We need the piece that closes a 50 W motor and carries its rear bearing and encoder. Datum: axis and joint face; z rearward, y up. Stay within 54 mm square, clear of M4 heads on PCD 60.

Frame: 48 bore, 2.5 dowel at (13.6, -23.1), M2.5x20 screws at (±23.1, ±13.6) gripping 6.6. Bearing: 19x6 from z 7, sliding, 70 N, wave washer needing 1.1 behind. Live circuit ring: radius 22.5, z 1.8-2.8, joints at radii 16.2 and 19.1 needing 3.3 clearance; its 10 wide socket reaches y 25.8, z 7. Earth lug: M3 at radius 17.2, 60°, z 9.4; its blade and receptacle rise behind the socket, up to z 9.9. Cable outlet: face y 26.3, M2.5 at x ±12, z 2.5. Cover: face z 16.2, M2.5 at (±12.5, ±21.8) through 4.7 collars that sink 0.7 into the face. Encoder board: z 26, radius 16.8, M2.5 at 35°/215°, pins 2.5 at 150°/325°; a 26 mm disc turns below.

70 °C; 20,000 yearly.

So many faces at different heights suit a die casting, in A380, machined where something seats. The 47.98 mm spigot and the 19.01 mm bearing seat are turned in one chucking, which centres the rear bearing on the frame. The seat's floor lies 1.1 mm behind the bearing for the wave washer.

The room over the circuit ring is 45.8 mm across, which keeps the casting away from the live joints. The slot for the socket is 11 mm wide and open toward the frame, so the bracket slides over it during assembly.

Four cast posts, 5.8 mm at the root, carry the encoder board and stand about 1 mm clear of the disc. They are faced to one height after casting. The earth screw has its own boss on the inside of the 2.6 mm web. Screw heads are sunk below the cover's sealing face, and the corners are channelled for the M4 heads.

The part in FreeCAD (millimetres):

```python
"""Rear bracket. z = 0 is the motor's mounting face, so the brief's joint face lies at z = 31."""

import FreeCAD as App
import Part
from FreeCAD import Vector
from math import cos, radians, sin, sqrt, tan

SIDE = 54
CHANNEL, CHANNEL_R, EDGE_R = 9.5, 3.7, 2  # corner channels clear ISO 4762 M4 heads
FRAME_END, BRACKET_END, LENGTH = 31, 47.2, 71.5
DRAFT = 1
STOCK = 0.5
LEAD_IN = 0.3
PAD = 26.3
PAD_END = 44.5
TIE_X = 23.1
TIE_Y = 13.6
TIE_SEAT = 44.4
TIES = [(sx * TIE_X, sy * TIE_Y) for sx, sy in ((1, 1), (-1, 1), (-1, -1), (1, -1))]
DOWEL_SUNK = 3.5
FRAME_DOWEL = (TIE_Y, -TIE_X)
DOWEL_CORE, DOWEL_DRILL = 2.3, 4.5
DOWEL_SEAT, DOWEL_HOLE = 2.48, 2.6  # m6 pins, tight in their reamed seats, free in what they locate
TAP_DRILL = {2.5: 2.05, 3: 2.5}
CLEAR = {2.2: 2.4, 2.5: 2.8, 3: 3.2}
POINT = 140
REAR_BEARING, REAR_Z = (6, 19, 6, 10.2), 38
REAR_SEAT = 19.01
REAR_END = REAR_Z + REAR_BEARING[2]
WAVE_ROOM = 1.1
FRAME_BORE = 48
EARTH_R = 17.2
EARTH_ANGLE = 60
EARTH_Z = 40.4
BRACKET_HALF = 26.9
SPIGOT_D, SPIGOT_H = 47.98, 1.8
ROOM_R, ROOM_END, WEB_Z, WEB_END, REAR_HUB_R, REAR_HUB_Z, SHAFT_HOLE = 22.9, 36.5, 44.4, 47, 12, 37, 8
LEAD_SLOT_W, LEAD_SLOT_END, LAND_R = 11, 41.3, 20.6
COVER_SCREWS = [(sx * 12.5, sy * 21.8) for sx, sy in ((1, 1), (-1, 1), (-1, -1), (1, -1))]
COUNTERBORE = 5
COLLAR_SEAT_H = 0.7
COVER_DRILL = 7
COVER_THREAD = 6.2
OUTLET_DRILL, OUTLET_THREAD = 5.3, 4.6
DISC_Z = 53.4
DISC_T = 1
DETECTOR_H = 0.9
READ_GAP = 1.7
BOARD_Z = DISC_Z + DISC_T + READ_GAP + DETECTOR_H
BOARD_POST_R, BOARD_POST_D, BOARD_DRILL, BOARD_THREAD = 16.8, 5.8, 6, 5.2
BOARD_SCREWS, BOARD_DOWELS = (35, 215), (150, 325)
POWER_Y = 33.5
POWER_SCREW_X = 12

ORIGIN, X_AXIS, Z_AXIS = Vector(0, 0, 0), Vector(1, 0, 0), Vector(0, 0, 1)


def polar(r, angle):
    return r * cos(radians(angle)), r * sin(radians(angle))


def turned(*points):
    """A half section (r, z) revolved about z."""
    corners = [Vector(r, 0, z) for r, z in points]
    half = Part.Face(Part.makePolygon(corners + corners[:1]))
    return half.revolve(ORIGIN, Z_AXIS, 360)


def body_section(z, half, wall=0):
    """The square with four corner channels, or the room inside a wall of it."""
    flat, arm = half - wall, half - CHANNEL - wall
    r, channel = max(EDGE_R - wall, 1), CHANNEL_R + wall
    k = sqrt(0.5)
    side = [
        Part.LineSegment(Vector(flat, r - arm, z), Vector(flat, arm - r, z)),
        Part.Arc(Vector(flat, arm - r, z), Vector(flat - r + k * r, arm - r + k * r, z), Vector(flat - r, arm, z)),
        Part.LineSegment(Vector(flat - r, arm, z), Vector(arm + channel, arm, z)),
        Part.Arc(Vector(arm + channel, arm, z),
                 Vector(arm + channel - k * channel, arm + channel - k * channel, z),
                 Vector(arm, arm + channel, z)),
        Part.LineSegment(Vector(arm, arm + channel, z), Vector(arm, flat - r, z)),
        Part.Arc(Vector(arm, flat - r, z), Vector(arm - r + k * r, flat - r + k * r, z), Vector(arm - r, flat, z)),
    ]
    return Part.Wire([s.toShape().rotated(ORIGIN, Z_AXIS, angle) for angle in (0, 90, 180, 270) for s in side])


def drill_point(d):
    return d / 2 / tan(radians(POINT / 2))


def blind_hole(size, core, drilled, finished):
    """A blind hole that is drilled, then tapped or reamed, from z = 0 down."""
    return turned((0, 0), (size / 2, 0), (size / 2, -finished), (core / 2, -finished), (core / 2, -drilled),
                  (0, -drilled - drill_point(core)))


def blind_thread(size, drilled, tapped):
    return blind_hole(size, TAP_DRILL[size], drilled, tapped)


def dowel_seat():
    return blind_hole(DOWEL_SEAT, DOWEL_CORE, DOWEL_DRILL, DOWEL_SUNK)


def lead_slot():
    """The bracket's opening for the power socket; it is open toward the frame, so the bracket slides over the socket"""
    sections = []
    for z, lean in ((FRAME_END - SPIGOT_H - STOCK, 0.6), (LEAD_SLOT_END, 0)):
        x, y, mid = LEAD_SLOT_W / 2 + lean, 5 + lean, ROOM_R + 1
        sections.append(Part.makePolygon([Vector(-x, mid - y, z), Vector(x, mid - y, z), Vector(x, mid + y, z),
                                          Vector(-x, mid + y, z), Vector(-x, mid - y, z)]))
    slot = Part.makeLoft(sections, True, True)
    edges = [e for e in slot.Edges
             if abs(e.CenterOfMass.z - LEAD_SLOT_END) < 0.01 and abs(e.CenterOfMass.x) > 1]
    return slot.makeFillet(1, edges)


def earth_section(z, r):
    """The earth boss's slot outline, along x."""
    return Part.Wire([
        Part.LineSegment(Vector(EARTH_R, -r, z), Vector(LAND_R, -r, z)).toShape(),
        Part.Arc(Vector(LAND_R, -r, z), Vector(LAND_R + r, 0, z), Vector(LAND_R, r, z)).toShape(),
        Part.LineSegment(Vector(LAND_R, r, z), Vector(EARTH_R, r, z)).toShape(),
        Part.Arc(Vector(EARTH_R, r, z), Vector(EARTH_R - r, 0, z), Vector(EARTH_R, -r, z)).toShape(),
    ])


def bracket_casting():
    front, back, nose = FRAME_END - STOCK, BRACKET_END + STOCK, FRAME_END - SPIGOT_H - STOCK
    seat, floor, room = REAR_BEARING[1] / 2 - STOCK, REAR_END + WAVE_ROOM - STOCK, ROOM_R - LEAD_IN
    casting = Part.makeLoft([body_section(front, BRACKET_HALF),
                             body_section(back, BRACKET_HALF, (back - front) * tan(radians(DRAFT)))], True, True)
    casting = casting.fuse(turned((0, nose), (FRAME_BORE / 2 + 0.35, nose), (FRAME_BORE / 2 + STOCK, front),
                                  (0, front))).removeSplitter()
    casting = casting.cut(turned(
        (0, nose), (room, nose), (room - 0.2, ROOM_END + 1), (room - 0.7, WEB_Z), (REAR_HUB_R + 0.4, WEB_Z),
        (REAR_HUB_R, REAR_HUB_Z), (seat + 0.2, REAR_HUB_Z), (seat - 0.3, floor), (SHAFT_HOLE / 2 - 0.3, floor),
        (SHAFT_HOLE / 2 - 0.6, WEB_END), (LAND_R, WEB_END), (LAND_R + back - WEB_END, back), (0, back)))
    casting = casting.removeSplitter()
    casting = casting.makeFillet(1, [e for e in casting.Edges if isinstance(e.Curve, Part.Circle)
                                     and abs(e.CenterOfMass.z - WEB_Z) < 0.01])
    casting = casting.cut(lead_slot())

    # boss of the earth screw
    top = WEB_Z + STOCK
    boss = Part.makeLoft([earth_section(EARTH_Z, 3.2 - (top - EARTH_Z) * tan(radians(2))),
                          earth_section(top, 3.2)], True, True)
    casting = casting.fuse(boss.rotated(ORIGIN, Z_AXIS, EARTH_ANGLE)).removeSplitter()

    # posts of the encoder board
    height = BOARD_Z + STOCK - WEB_END
    posts = [Part.makeCone(BOARD_POST_D / 2, BOARD_POST_D / 2 - height * tan(radians(2)), height,
                           Vector(*polar(BOARD_POST_R, a), WEB_END)) for a in BOARD_SCREWS + BOARD_DOWELS]
    return casting.multiFuse(posts).removeSplitter()


spigot, nose, seat, floor = SPIGOT_D / 2, FRAME_END - SPIGOT_H, REAR_SEAT / 2, REAR_END + WAVE_ROOM
cover_hole, board_hole = blind_thread(2.5, COVER_DRILL, COVER_THREAD), blind_thread(2.5, BOARD_DRILL, BOARD_THREAD)
outlet_hole, reamed = blind_thread(2.5, OUTLET_DRILL, OUTLET_THREAD), dowel_seat()

bracket = bracket_casting()
bracket = bracket.cut(turned(
    (0, nose - 1), (SIDE, nose - 1), (SIDE, FRAME_END), (spigot, FRAME_END), (spigot, nose + LEAD_IN),
    (spigot - LEAD_IN, nose), (ROOM_R + LEAD_IN, nose), (ROOM_R, nose + LEAD_IN), (ROOM_R, ROOM_END),
    (seat + LEAD_IN, ROOM_END), (seat + LEAD_IN, REAR_HUB_Z), (seat, REAR_HUB_Z + LEAD_IN),
    (seat, floor), (SHAFT_HOLE / 2, floor), (SHAFT_HOLE / 2, BRACKET_END), (0, BRACKET_END)))
bracket = bracket.cut(turned((0, BOARD_Z), (LAND_R, BOARD_Z), (LAND_R, BRACKET_END), (SIDE, BRACKET_END),
                             (SIDE, BOARD_Z + 1), (0, BOARD_Z + 1)))
bracket = bracket.cut(Part.makeBox(SIDE, 1, LENGTH, Vector(-SIDE / 2, PAD, PAD_END - LENGTH)))

holes = []
for x, y in TIES:
    holes.append(Part.makeCylinder(CLEAR[2.5] / 2, BRACKET_END, Vector(x, y, 0)))
    holes.append(Part.makeCylinder(COUNTERBORE / 2, BRACKET_END - TIE_SEAT, Vector(x, y, TIE_SEAT)))
holes.append(Part.makeCylinder(3 / 2, BRACKET_END, Vector(*polar(EARTH_R, EARTH_ANGLE), 0)))
holes.append(Part.makeCylinder(DOWEL_HOLE / 2, DOWEL_SUNK, Vector(*FRAME_DOWEL, FRAME_END)))
for x, y in COVER_SCREWS:
    holes.append(cover_hole.translated(Vector(x, y, BRACKET_END)))
    holes.append(Part.makeCylinder(COUNTERBORE / 2, COLLAR_SEAT_H, Vector(x, y, BRACKET_END - COLLAR_SEAT_H)))
for angles, hole in ((BOARD_SCREWS, board_hole), (BOARD_DOWELS, reamed)):
    for a in angles:
        holes.append(hole.translated(Vector(*polar(BOARD_POST_R, a), BOARD_Z)))
for x in (POWER_SCREW_X, -POWER_SCREW_X):
    holes.append(outlet_hole.rotated(ORIGIN, X_AXIS, -90).translated(Vector(x, PAD, POWER_Y)))
for hole in holes:
    bracket = bracket.cut(hole)

result = bracket.removeSplitter()
Part.show(result)
```
